The middle of a vehicle's front guard is a hoop, and the front tyres stand outside it. This part extends the guard sideways in front of a tyre. Left and right: 80 a year.

- Datum: y outward from the vehicle's centre line, z from the ground.
- It joins the hoop's upright, a 32 mm round steel tube, vertical, with its axis at y = 225. Cross bars meet that upright from the other side at z = 530 and 757.
- A vertical 32 mm post at y = 368 will be welded inside it. Lashing fittings reach out from the post to y = 529, between z = 580 and 700, and must stay free.
- It should reach at least y = 560. The vehicle's side limit is y = 700.
- A person may push its outer end fore or aft with 500 N.
- Branches, mud, rain.

One bent tube makes this wing without a welded corner to snag branches. It leaves the upright at z = 530, runs out to y = 575, rises, and comes back at z = 757. The two arms so meet the upright just where the cross bars do, and their bending passes into the bars instead of twisting the upright.

The push on the outer end has a lever of about 335 mm to the upright's face: 167 N·m. In 32 x 2 mm S235 tube (1,330 mm³) that is 63 MPa when the arms share it, and 126 MPa if one arm took it all.

The bends have a centre-line radius of 64 mm, twice the diameter, which leaves 99 mm straight between them. The outer leg's inner side is at y = 559, 30 mm clear of the lashing fittings.

Both ends are notched to the 32 mm upright and stop 8 mm short of its axis, so the notch has no thin horns to burn away. The wing is symmetric top to bottom, so one piece serves left and right.

The part in FreeCAD (millimetres):

```python
"""Bumper wing."""

import FreeCAD as App
import Part
from FreeCAD import Vector
import math

TUBE_D, TUBE_WALL, TUBE_BEND = 32, 2, 64
GUARD_Y = 225
WING_Y = 575
WING_Z = (530, 757)
NOTCHED = 8  # a notched tube ends so far short of the axis of the tube that it meets


def centre_line():
    start_y = GUARD_Y + NOTCHED
    bend_y = WING_Y - TUBE_BEND
    low, high = WING_Z
    low_bend, high_bend = low + TUBE_BEND, high - TUBE_BEND
    m = TUBE_BEND * math.sqrt(0.5)
    return Part.Wire([
        Part.LineSegment(Vector(0, start_y, low), Vector(0, bend_y, low)).toShape(),
        Part.Arc(Vector(0, bend_y, low), Vector(0, bend_y + m, low_bend - m), Vector(0, WING_Y, low_bend)).toShape(),
        Part.LineSegment(Vector(0, WING_Y, low_bend), Vector(0, WING_Y, high_bend)).toShape(),
        Part.Arc(Vector(0, WING_Y, high_bend), Vector(0, bend_y + m, high_bend + m), Vector(0, bend_y, high)).toShape(),
        Part.LineSegment(Vector(0, bend_y, high), Vector(0, start_y, high)).toShape(),
    ])


def rod(path, d):
    """A round rod along its centre line."""
    start = Vector(0, GUARD_Y + NOTCHED, WING_Z[0])
    section = Part.Wire([Part.makeCircle(d / 2, start, Vector(0, 1, 0))])
    return path.makePipeShell([section], True, False)


def notch(z, d):
    """The notch for the tube that a tube's end is welded to."""
    return Part.makeCylinder(d / 2, 4 * d, Vector(0, GUARD_Y, z - 2 * d))


path = centre_line()
tube = rod(path, TUBE_D).cut(rod(path, TUBE_D - 2 * TUBE_WALL))
for z in WING_Z:
    tube = tube.cut(notch(z, TUBE_D))

result = tube
Part.show(result)
```
